- Cross rail above a ventilation unit's door opening. Two door knobs pull on it, and the door gasket seals on its face.
- Datum: left liner (x), roof sheet's top (down), front plane. Liners are 558 apart.
- M6 knob nuts: x 120 and 438, down 32; 190 N forward each.
- Ears behind that can hold it back: x 140.5 and 241.5, down 29; x 480.5, down 36. Electric box from x 132 to 250; wall ear from x 474.
- Roof holes: x 40, 320, 520, 12 behind. Top panel holes: x 80, 279, 478, down 6.
- Switch, 14.2 square: x 185, down 33. Fuse, 12.7: x 225, down 34. Rod, 5: x 278, down 23. M4 earth stud: x 157, down 33.
- Filters slide out below 48 down; a heater shield, from x 489 rightward, below 30.
- 3,000 a year.

Stiffness decides this part: if the rail bows under 190 N at each knob, the gasket loosens. A deeper face has no room, because the filters pass just below. I keep to 1 mm galvanised steel, laser cut and bent, and tie it back near the load. Rivets hold it to the ears, 20.5 mm from the left nut and 42.5 mm from the right one.

The face is 47 mm high. A 20 mm flange along the top lies on the roof sheet and is riveted to it. Two 10 mm flanges stiffen the lower edge behind the nuts. They stop at x 130 and 471, short of the electric box and the wall ear.

The right end is cut away up to 28 mm below the roof's top, so that the heater's shield comes out under it. The nuts clinch into 8.7 mm holes, and switch and fuse holder snap into theirs, so none of these has to be held from behind.

The part in OpenSCAD (millimetres):

```openscad
/*
Front rail, drawn lying on its back.

x runs from its left end, 0.3 from the left liner; y up from its lower edge, 46 below the roof sheet's top;
z forward from the back of its face. The constants are places in the cabinet: across from its left side,
20 outside the left liner's inner face, and up from a level 474 below the roof sheet's top.
*/

$fn = 96;
eps = 0.01;

T = 1;  // thickness
R = 1;  // inside bend radius
BEND = R + T;
RIVET_IN = 8.5;
RIVET_HOLE = 3.2;
PLAY = 0.3;
WIDTH = 598;
HEIGHT = 442;
BASE = 53;
TOP = BASE + HEIGHT;
MIDDLE = WIDTH / 2;
LID = TOP - 2;
FOAM = 18;
// inner faces of the liners
LEFT = FOAM + 2 * T;
RIGHT = WIDTH - FOAM - 2 * T;
ROOF = LID - 2 * T - FOAM;  // underside
KNOB_Z = TOP - 53;
KNOBS = [MIDDLE - 159, MIDDLE + 159];
BOX_TIE_Z = 445;
WALL_TIE_Z = 438;
SEAL_GAP = 4;
CORE_X = 271;
CORE_WIDE = 466;
CORE_RIGHT = CORE_X + CORE_WIDE / 2;
RAIL_LOW = 428;
SWITCH = [205, 441];
FUSE = [245, 440];
FUSE_HOLE = 12.7;
PARTITION = 289;
BYPASS = CORE_RIGHT + SEAL_GAP;
ROD_HOLE = 5.3;
SUPPORT_PIVOT = [PARTITION + 9, 451];
SHIELD = 444;
BOX_X = 152;
BOX_WIDE = 118;

RAIL_X = LEFT + PLAY;
LONG = RIGHT - LEFT - 2 * PLAY;
HIGH = ROOF + 2 * T - RAIL_LOW;

// places across and up the cabinet
BOX_TIES = [[BOX_X + RIVET_IN, BOX_TIE_Z], [BOX_X + BOX_WIDE - RIVET_IN, BOX_TIE_Z]];
WALL_TIE = [[BYPASS + T - RIVET_IN, WALL_TIE_Z]];
TOP_FRONT = [for (x = [100, MIDDLE, WIDTH - 100]) [x, ROOF - 5]];
EARTH = [BOX_X + 25, SWITCH[1]];  // bonding the cabinet
DOOR_NUTS = [for (x = KNOBS) [x, KNOB_Z]];

// A downward flange with its bend, at the plate's edge y = edge; inward is 1 or -1.
module flange(edge, inward, high, start, end) {
    outside = edge;
    inside = edge + inward * T;
    bend = edge + inward * BEND;
    root = edge + inward * 2 * BEND;
    step = 360 / $fn;

    translate([start, 0, 0])
        rotate([90, 0, 90])
            linear_extrude(end - start)
                polygon(concat(
                    [[root, T]],
                    [for (a = [0 : step : 90])
                        [bend - inward * BEND * sin(a), T - BEND + BEND * cos(a)]],
                    [[outside, T - high], [inside, T - high]],
                    [for (a = [90 : -step : 0])
                        [bend - inward * R * sin(a), T - BEND + R * cos(a)]],
                    [[root, 0]]
                ));
}

module holes(points, d) {
    for (p = points)
        translate([p[0], p[1], -eps])
            cylinder(d = d, h = T + 2 * eps);
}

difference() {
    union() {
        translate([0, BEND, 0])
            cube([LONG, HIGH - 2 * BEND, T]);
        flange(HIGH, -1, 20, 0, LONG);
        flange(0, 1, 10, 4, 130);  // stiffened under each nut
        flange(0, 1, 10, 408, 471);
    }

    // lets the heater's shield out
    translate([BYPASS + T - LEFT, 0, -eps])
        cube([RIGHT - (BYPASS + T - LEFT), SHIELD + 2 - RAIL_LOW, T + 2 * eps]);

    // rivets down into the roof
    for (x = [60, 340, 540])
        translate([x - RAIL_X, HIGH + eps, T - 12])
            rotate([90, 0, 0])
                cylinder(d = RIVET_HOLE, h = T + 2 * eps);

    translate([-RAIL_X, -RAIL_LOW, 0]) {
        holes([EARTH], 4);
        holes(concat(TOP_FRONT, BOX_TIES, WALL_TIE), RIVET_HOLE);
        holes(DOOR_NUTS, 8.7);
        holes([FUSE], FUSE_HOLE);
        holes([SUPPORT_PIVOT], ROD_HOLE);
        translate([SWITCH[0], SWITCH[1], T / 2])
            cube([14.2, 14.2, T + 2 * eps], center = true);
    }
}
```
